A slip ring turns with a hollow shaft, and this piece keeps its spindle from turning along.

- The spindle is 5 mm in diameter with two flats 4 mm apart. The flats stand 2.5 mm out of the shaft's end.
- Eight leads leave the spindle's end and already carry a plug.
- A fixed post with an M3 thread stands 34.5 mm from the spindle's axis. Its seat lies 0.5 mm beyond the shaft's end. The flats can be turned to suit.
- A nut turns with the shaft, its face 0.4 mm short of the shaft's end.
- The only load is the ring's drag; take 20 N·mm.
- The spindle must be free to find its own centre.
- Make 300 a year, for use inside a closed housing.

The leads carry a plug, so a closed hole would have to be threaded over it. An open fork slides on from the side instead.

The slot is 4.2 mm wide on 4 mm flats. It stops the spindle turning, and leaves it 0.1 mm of play each way to find its centre. The flats run to 1.5 mm past the axis. If the slot's round end began at 1 mm, their corners would have only 0.04 mm each way, and a slot cut 0.1 mm narrow would push the spindle off centre. So the round end begins at 2 mm and the slot ends 4.1 mm past the axis, and the flats lie wholly between its straight sides. The drag puts only 20 / 34.5 = 0.6 N on the post, so strength doesn't set the size.

Flat 1 mm steel is enough, laser-cut, tumbled and zinc-plated. On the post's seat it clears the shaft's end by 0.5 mm and the nut by 0.9 mm, so no bend is needed. It ends 1 mm short of the spindle's end and grips fully on the flats.

The strip is 8 mm wide, which leaves 1.9 mm in each tine. A 3.4 mm hole takes the post's screw.

The part in OpenSCAD (millimetres):

```openscad
// Slip ring stay. A fork from the spindle's axis along x to its post.

$fn = 96;

M3_CLEAR = 3.4;
SPINDLE_FLATS = 4;
STAY_W = 8;
STAY_T = 1;
STAY_NOSE = 3.5;
STAY_PLAY = 0.2;
AXIS_SCREWS = [[-7, 31.5], [14, 31.5]];
STAY_AT = AXIS_SCREWS[1];

reach = norm(STAY_AT);
corner_r = 1;
slot_end = 2;
slot_w = SPINDLE_FLATS + STAY_PLAY;
eps = 0.01;

module blank() {
    offset(r = corner_r) offset(delta = -corner_r)
        translate([-STAY_NOSE, -STAY_W / 2])
            square([STAY_NOSE + reach + STAY_W / 2, STAY_W]);
}

module spindle_slot() {
    translate([-STAY_NOSE - eps, -slot_w / 2])
        square([STAY_NOSE + slot_end + eps, slot_w]);
    translate([slot_end, 0])
        circle(d = slot_w);  // its round end begins beyond the flats
}

module stay() {
    linear_extrude(height = STAY_T)
        difference() {
            blank();
            spindle_slot();
            translate([reach, 0])
                circle(d = M3_CLEAR);
        }
}

stay();
```
